- The power key on the back of a pocket toy: a finger presses it, and a tact switch behind it returns it.
- Datum: inner face of the rear cover. The cover is 1.6 mm thick there, with a round hole of 6.04 mm.
- The switch stands on a board 5.5 mm in front of the datum. Its body is 4.2 × 3.2 × 1.8 mm. Its 2 mm button tops out 2.5 mm above the board and travels 0.25 mm at 1.6 N.
- 9 mm across is free round the switch.
- The key must not fall out, nor hold the switch down when sizes stack up badly, and a finger must still feel it at the end of its stroke.
- It is placed before the cover goes on, and must stand by itself until then.
- Worst press: 30 N.

A bad stack of tolerances must never keep the toy switched on, so the stem ends 0.3 mm short of the button. With the switch's 0.25 mm, the stroke is 0.55 mm. The head stands 0.8 mm proud, which leaves 0.25 mm under the finger at the end.

A 7.8 mm flange behind the 6.04 mm hole keeps the key captive. It runs on as a skirt round the switch, 5.8 mm inside against the switch's 5.3 mm diagonal, so the key stands upright while the cover is closed over it. The skirt stops 0.3 mm clear of the board at full stroke, and the load therefore goes through the stem. At its 2 mm end, 30 N makes about 9 MPa.

The head is 5.8 mm, 0.12 mm clear all round, with its rim rounded 0.5 mm. The key is moulded in ABS and parts at the face of its flange, so it draws both ways without slides.

The part in FreeCAD (millimetres):

```python
"""Key cap. Its flange lies inside the cover, and its skirt stands it on the switch until the cover is on. Its stem stands off the switch, which no tolerance
can then hold down, and its head is still proud of the cover at the end of its stroke."""

import math

import FreeCAD as App
import Part
from FreeCAD import Vector

DEPTH = 45
DRAFT = 0.5
MARGIN = 0.3  # outlasts three moulded sizes in a row
BOARD_T = 1
COVER_WALL = 1.6
PORT_Z = 36.9
KEY_D = 5.8
KEY_PROUD = 0.8
KEY_STEM = 2.2
KEY_FLANGE, KEY_WALL = 7.8, 0.9
SWITCH_H = 2.5
SWITCH_TRAVEL = 0.25
PORT_BACK = PORT_Z + BOARD_T
COVER_IN = DEPTH - COVER_WALL
KEY_STROKE = MARGIN + SWITCH_TRAVEL


def drafted_disc(d, z, depth, taper):
    """Disc of diameter d at z, carried down by depth and narrowing by taper degrees."""
    end_radius = d / 2 - depth * math.tan(math.radians(taper))
    return Part.makeCone(d / 2, end_radius, depth, Vector(0, 0, z), Vector(0, 0, -1))


room = COVER_IN - PORT_BACK
head_h = COVER_WALL + KEY_PROUD
head = Part.makeCylinder(KEY_D / 2, head_h)
head = head.makeFillet(0.5, [e for e in head.Edges if e.BoundBox.ZMin > head_h - 0.01])
flange = drafted_disc(KEY_FLANGE, 0, room - KEY_STROKE - MARGIN, DRAFT)
hollow = drafted_disc(KEY_FLANGE - 2 * KEY_WALL - 0.2, -KEY_WALL / 2, room, -DRAFT)
stem = drafted_disc(KEY_STEM, -KEY_WALL / 2, room - KEY_WALL / 2 - SWITCH_H - MARGIN, 4 * DRAFT)

result = head.fuse(flange).cut(hollow).fuse(stem).removeSplitter()
Part.show(result)
```
